- Job: close the underside of a robot's cast base after its wiring is tied, and keep coolant out (IP54).
- Datum: the base's foot plane and its vertical axis.
- Recess in the base: 172 mm across, 3.2 mm deep from the foot plane.
- Four M3 threads in the recess floor, on a 161 mm circle at 45°, 135°, 225° and 315°.
- A foam ring, 148.2 × 152.6 mm and 2 mm thick, lies in a 1.4 mm deep rebate, 153 mm across, in the recess floor. The plate must press it flush.
- The foot stands on a flat cart top, so nothing may pass the foot plane.
- Load: only the foam's push. No cable passes here.
- 1,000 a year.

This is a flat lid, so I cut it from 3 mm 5052-H32 sheet by laser. It lies 0.2 mm inside the foot plane and cannot lift the base off the cart. The disc is 171.4 mm across, which leaves 0.3 mm all round in the recess.

Four countersunk M3 screws hold it. Ordinary heads would stand out below. The 7.4 mm countersinks are 2 mm deep and leave 1 mm of straight hole under them, and the heads sink 0.3 mm below the surface. A much thinner sheet would lose that land.

The screw holes lie outside the foam ring, with 2.5 mm between them, so water that creeps past a screw is still outside the seal. Pressed flat, the plate squeezes the foam from 2 to 1.4 mm, or 30%. After drilling, the plate is tumbled and anodised.

CAD program (FreeCAD, mm):

```python
"""Bottom plate. z = 0 is its underside, 0.2 mm above the base's foot plane; z points up into the base."""

import math
import FreeCAD as App
import Part
from FreeCAD import Vector

CLEAR = {2.5: 2.9, 3: 3.4, 4: 4.5, 5: 5.5, 6: 6.6, 8: 9}
SINK_D = 7.4  # ISO 10642: countersink for M3
BOTTOM_D = 172
BOTTOM_T = 3
BOTTOM_CIRCLE = 161


def polar(radius, angle, z=0):
    return Vector(radius * math.cos(math.radians(angle)), radius * math.sin(math.radians(angle)), z)


def around(circle, count, z):
    """Places on a bolt circle, spaced evenly, half a step off x."""
    return [polar(circle / 2, (k + 0.5) * 360 / count, z) for k in range(count)]


def cutter(place, d, depth, sink, above=1):
    """What a hole takes away, countersunk from below."""
    r = d / 2
    deep = sink / 2 - r
    cone = Part.makeCone(sink / 2 + above, r, deep + above, place - Vector(0, 0, above))
    shank = Part.makeCylinder(r, depth - deep + above, place + Vector(0, 0, deep))
    return cone.fuse(shank)


def bottom_plate_holes():
    return [cutter(place, CLEAR[3], BOTTOM_T, SINK_D) for place in around(BOTTOM_CIRCLE, 4, 0)]


plate = Part.makeCylinder(BOTTOM_D / 2 - 0.3, BOTTOM_T)
for hole in bottom_plate_holes():
    plate = plate.cut(hole)

result = plate.removeSplitter()
Part.show(result)
```
